Inside a pool cleaner's neck, one piece must hold the inner pipe and guide the swivelling outer pipe. Stations s run up their common axis from the cleaner's datum.

- Neck: bore 47.4 mm at s = 198 and 48.8 at 270, where its end face lies, 51.6 mm across. Two opposite ribs in the bore, 1 high, stop rotation; they end at s = 269, 2.2 wide, and widen downward to 3.7 at 198.
- Inner pipe: 30 mm, with two opposite tabs, 3 mm thick, 41 mm across, s = 218 to 226. It comes from below and must lock by hand, without tools. A stretched tube and suction pull it down with about 36 N.
- Outer pipe: 42.4 mm, tail at s = 226.5, turning freely. Its upper bearing is near s = 285.
- Thrust washer: rests on this piece at s = 273.
- The nut round the top has a 51.8 mm bore.

Water pressure must pass freely between the space below and the gap between the pipes. Chlorinated water is the only lubricant. Quantity: 30,000 a year.

A short ring could hold the tabs, but the outer pipe's tail also needs a bearing far below the nut. The piece is therefore a deep cup from s = 215 to 273, which puts the two bearings nearly 60 mm apart. Acetal slides well when wet, and a two-plate mould forms the cup with its recesses. Chlorine slowly attacks acetal and can crack it, so the grade must be a copolymer that its maker rates for pool water.

A 51 mm flange, 3 mm thick, sits on the neck's end and carries the washer. Grooves outside take the neck's ribs. The bore gives the tail 0.15 mm of radial play and opens upward by its draft.

The 3 mm floor has two openings for the tabs. Each tab rises through one, turns 20° over a dam and drops into a recess 3 mm deep, where the pull keeps it; stops end the turn both ways. The 36 N rests on about 31 mm² of floor, or 1.2 MPa.

Two curved ports in the floor, 236 mm² together, pass the pressure.

The part in CadQuery (millimetres):

```python
"""Locator. A deep cup that centres the inner pipe, holds its tabs, and is the outer pipe's lower bearing"""

import math
import cadquery as cq

DRAFT = 1
PLAY = 0.3
NECK_FROM = 198
CHAMBER_TO = 270
THROAT_R = 24
INNER_R = 15
TAB_S, TAB_L, TAB_T, TAB_R, TAB_TURN, TAB_PLAY, RECESS = 218, 8, 3, 20.5, 20, 0.25, 3
LOCATOR_R, LOCATOR_T, LOCATOR_FIT, STOP_T, KEY_W, KEY_H = 25.5, 3, 0.1, 2, 2.2, 1
LOCATOR_FROM = TAB_S - LOCATOR_T
PORT_R, PORT_W, PORT_ARC = 18.9, 3.8, 85
PIPE_FROM = TAB_S + TAB_L + 0.5  # the outer pipe's tail ends just over the tabs, and locks them in their recesses
JOURNAL_PLAY = 0.15
PIPE_R = 21.2


def sin(degrees):
    return math.sin(math.radians(degrees))


def cos(degrees):
    return math.cos(math.radians(degrees))


def lean(height, degrees=DRAFT):
    """What a draft takes away over a height."""
    return height * math.tan(math.radians(degrees))


def turned(*points):
    """A solid of revolution about z from (radius, height) corners."""
    return cq.Workplane("XZ").polyline(points).close().revolve(360, (0, 0, 0), (0, 1, 0))


def block(plane, length, width, height, draft=DRAFT):
    """A rib or key that stands on the plane and narrows by its draft."""
    less = 2 * lean(height, draft)
    return (
        cq.Workplane(plane)
        .rect(length, width)
        .workplane(offset=height)
        .rect(length - less, width - less)
        .loft(ruled=True)
    )


def neck_bore_r(s):
    return THROAT_R - 0.3 + 0.7 * (s - NECK_FROM) / (CHAMBER_TO - NECK_FROM)


def keys(gap=0):
    """Two ribs up the neck's bore, which keep the locator from turning and leave the neck's end a whole sealing face; with a gap, their grooves"""
    length, draft, deep = CHAMBER_TO - 1 - NECK_FROM, 0.6, 2
    more = 2 * (lean(length, draft) + gap)
    x = neck_bore_r(CHAMBER_TO) - KEY_H + deep / 2
    return [
        block(cq.Plane.XY(origin=(way * x, 0, NECK_FROM)), deep + more, KEY_W + more, length + 2 * gap, draft)
        for way in (1, -1)
    ]


def locator_bore_r(s):
    """The outer pipe's tail runs in the foot of this bore."""
    return PIPE_R + JOURNAL_PLAY + lean(s - PIPE_FROM, 0.52)


top, guide, way = CHAMBER_TO + LOCATOR_T, INNER_R + PLAY, TAB_T + 2 * TAB_PLAY
foot, head = (neck_bore_r(s) - LOCATOR_FIT for s in (LOCATOR_FROM + 1, CHAMBER_TO))
floor, span = cq.Plane.XY(origin=(0, 0, TAB_S)), 2 * (PIPE_R + 1)
opening = cq.Plane.XY(origin=(0, 0, LOCATOR_FROM)).rotated((0, 0, TAB_TURN))

# each tab comes up through an opening, over a dam and down into a square recess; a tall stop ends the turn each way
catch = block(floor.rotated((0, 0, TAB_TURN / 2)), span, 2 * TAB_R * sin(TAB_TURN / 2), RECESS)
for angle, side in ((0, -1), (TAB_TURN, 1)):
    stop = block(
        cq.Plane.XY(origin=(span / 4, side * (way + STOP_T - 0.2) / 2, TAB_S)),
        span / 2, STOP_T + 0.2, TAB_L - 0.5,
    )
    for turn in (angle, angle + 180):
        catch = catch.union(stop.rotate((0, 0, 0), (0, 0, 1), turn))
for plane in (floor, opening):
    catch = catch.cut(block(plane, 2 * span, way, LOCATOR_T + TAB_L, -0.6))

# two ports join the chamber to the gap between the pipes
inner, outer, half = PORT_R - PORT_W / 2, PORT_R + PORT_W / 2, PORT_ARC / 2
port = (
    cq.Workplane("XY", origin=(0, 0, LOCATOR_FROM))
    .moveTo(outer * cos(half), -outer * sin(half))
    .threePointArc((outer, 0), (outer * cos(half), outer * sin(half)))
    .tangentArcPoint((inner * cos(half), inner * sin(half)), relative=False)
    .threePointArc((inner, 0), (inner * cos(half), -inner * sin(half)))
    .tangentArcPoint((outer * cos(half), -outer * sin(half)), relative=False)
    .close()
    .extrude(LOCATOR_T)
)

locator = (
    turned(
        (0, LOCATOR_FROM), (foot - 0.6, LOCATOR_FROM), (foot, LOCATOR_FROM + 1), (head, CHAMBER_TO),
        (LOCATOR_R, CHAMBER_TO), (LOCATOR_R - 0.1, top), (locator_bore_r(top) + 0.3, top),
        (locator_bore_r(top - 0.5), top - 0.5), (locator_bore_r(TAB_S), TAB_S), (0, TAB_S),
    )
    .cut(block(opening, 2 * TAB_R + 1, way, LOCATOR_T + TAB_L, -0.6))
    .union(catch)
    .cut(turned(
        (0, LOCATOR_FROM), (guide + 0.8, LOCATOR_FROM), (guide, LOCATOR_FROM + 1),
        (guide + 0.15, PIPE_FROM), (0, PIPE_FROM),
    ))
)
for middle in (90 + TAB_TURN / 2, 270 + TAB_TURN / 2):
    locator = locator.cut(port.rotate((0, 0, 0), (0, 0, 1), middle))
for groove in keys(PLAY / 2):
    locator = locator.cut(groove)

result = locator
```
